This piece closes the front of an air cylinder's 32 mm bore and lets a chromed 16 mm rod through at up to 500 mm/s; separate guides hold the rod to within 0.04 mm of centre. Measured back from the body's front face, a retaining ring, 25.3 mm clear inside its lugs, ends at 3.5 mm, a 34 mm seat steps down to the bore at 6.7 mm, air enters through the bore wall at 11 to 13 mm, and the piston must stop at 16.1 mm against a soft ring carried here, 3 mm thick, 25 mm across, with a 25.8 mm barb at its base. It houses a 16 x 22 x 3 mm rod seal and a 29.5 x 1.5 mm O-ring, holds 603 N of air force at 1.0 MPa, or 804 N of piston push with 0.3 J blows, and must stay behind the front face; 4,000 a year.

I turn it from 6061-T6 and hard anodise it, since the rod runs directly in its bore. Cutting the seat, bore and grooves in one chucking keeps them in line. The bore is 16.1 mm, about 0.1 mm loose after anodising. That is more than the guides allow the rod to move, so the side load stays with them.

The 33.9 x 3 mm flange lies between step and ring. Behind it a 31.9 mm land carries the O-ring groove, with a floor 29.6 mm across. The last 3.9 mm narrows to 29 mm, which opens a 1.5 mm gap for the incoming air.

The soft ring snaps into a 25 mm recess with a 26 mm undercut and stands 1.5 mm proud. The rod seal has a groove 22 mm across and 3.5 mm wide. Only 1.7 mm of flange lies in front of it, so a 22 mm boss adds 3 mm of bore and ends 0.5 mm inside the body.

CAD program (CadQuery, mm):

```python
"""Collar. z = 0 is the inner face."""

import cadquery as cq

BORE = 32
STROKE = 25  # +1.5/0
TRAVEL = STROKE + 0.4  # bumper to bumper, so that no cylinder comes out short
BODY_L = 37.5 + STROKE
LEAD = 0.5  # lead-in chamfers
BREAK = 0.3  # broken edges
SEAT_PLAY = 0.1  # covers in their seats, before anodising
SEAT_D = 34  # for internal retaining rings JIS B 2804 size 34
RING_EDGE = 2
RING_T = 1.5
COVER_T = 3.9  # head cover
FLANGE_T = 3  # the collar's flange
COVER_Y = RING_EDGE + RING_T
GLAND_DEPTH = 1.2
GLAND_W = 2
BUMPER_OD = 25
BUMPER_T = 3
BUMPER_SUNK = 1.5
UNDERCUT_D, UNDERCUT_W = 26, 0.8
BUMPER_PROUD = BUMPER_T - BUMPER_SUNK
HOLDER_T = 4.6
HOLDER_Y = COVER_Y + COVER_T + BUMPER_PROUD
PISTON_T = 7.5
PISTON_Y = HOLDER_Y + HOLDER_T
ROD_D = 16
SHOULDER_Y = PISTON_Y + PISTON_T
COLLAR_Y = SHOULDER_Y + TRAVEL + BUMPER_PROUD
COLLAR_BORE = ROD_D + 0.1  # 0.1 of play after anodising, so that the guides take the side load
NOSE_D, NOSE_L = 29, 3.9  # leaves a way for the air
COLLAR_GLAND_Z = 4.9
FLANGE_Z = BODY_L - COVER_Y - FLANGE_T - COLLAR_Y
BOSS_D, BOSS_L = 22, 3
COLLAR_L = FLANGE_Z + FLANGE_T + BOSS_L
ROD_SEAL_OD = 22
ROD_GROOVE_Z, ROD_GROOVE_W = 5.9, 3.5


def rims(part, *places):
    """The circular edges about the z axis, at each (diameter, height) of places."""
    return part.edges("%CIRCLE").filter(
        lambda e: any(abs(2 * e.radius() - d) < 1e-4 and abs(e.Center().z - z) < 1e-4 for d, z in places)
    )


def bumper_seat():
    """The undercut recess that holds a bumper, up from z = 0."""
    r = BUMPER_OD / 2
    return (
        cq.Workplane("XZ")
        .polyline([
            (0, 0),
            (r + BREAK, 0),
            (r, BREAK),
            (r, BUMPER_SUNK - UNDERCUT_W),
            (UNDERCUT_D / 2, BUMPER_SUNK - UNDERCUT_W),
            (UNDERCUT_D / 2, BUMPER_SUNK),
            (0, BUMPER_SUNK),
        ])
        .close()
        .revolve(360, (0, 0, 0), (0, 1, 0))
    )


land, flange = BORE - SEAT_PLAY, SEAT_D - SEAT_PLAY
collar = (
    cq.Workplane("XY")
    .circle(NOSE_D / 2).extrude(NOSE_L)
    .faces(">Z").workplane().circle(land / 2).extrude(FLANGE_Z - NOSE_L)
    .faces(">Z").workplane().circle(flange / 2).extrude(FLANGE_T)
    .faces(">Z").workplane().circle(BOSS_D / 2).extrude(BOSS_L)
    .faces(">Z").workplane().hole(COLLAR_BORE)
    .cut(bumper_seat())
)
collar = rims(collar, (NOSE_D, 0), (land, NOSE_L), (flange, FLANGE_Z), (flange, FLANGE_Z + FLANGE_T)).chamfer(BREAK)
collar = rims(collar, (BOSS_D, COLLAR_L), (COLLAR_BORE, COLLAR_L), (COLLAR_BORE, BUMPER_SUNK)).chamfer(LEAD)

# grooves for the front gasket and the rod seal
grooves = (
    cq.Workplane("XZ")
    .moveTo(BORE / 2 - GLAND_DEPTH, COLLAR_GLAND_Z).rect(GLAND_DEPTH, GLAND_W, centered=False)
    .moveTo(0, ROD_GROOVE_Z).rect(ROD_SEAL_OD / 2, ROD_GROOVE_W, centered=False)
    .revolve(360, (0, 0, 0), (0, 1, 0))
)

result = collar.cut(grooves)
```
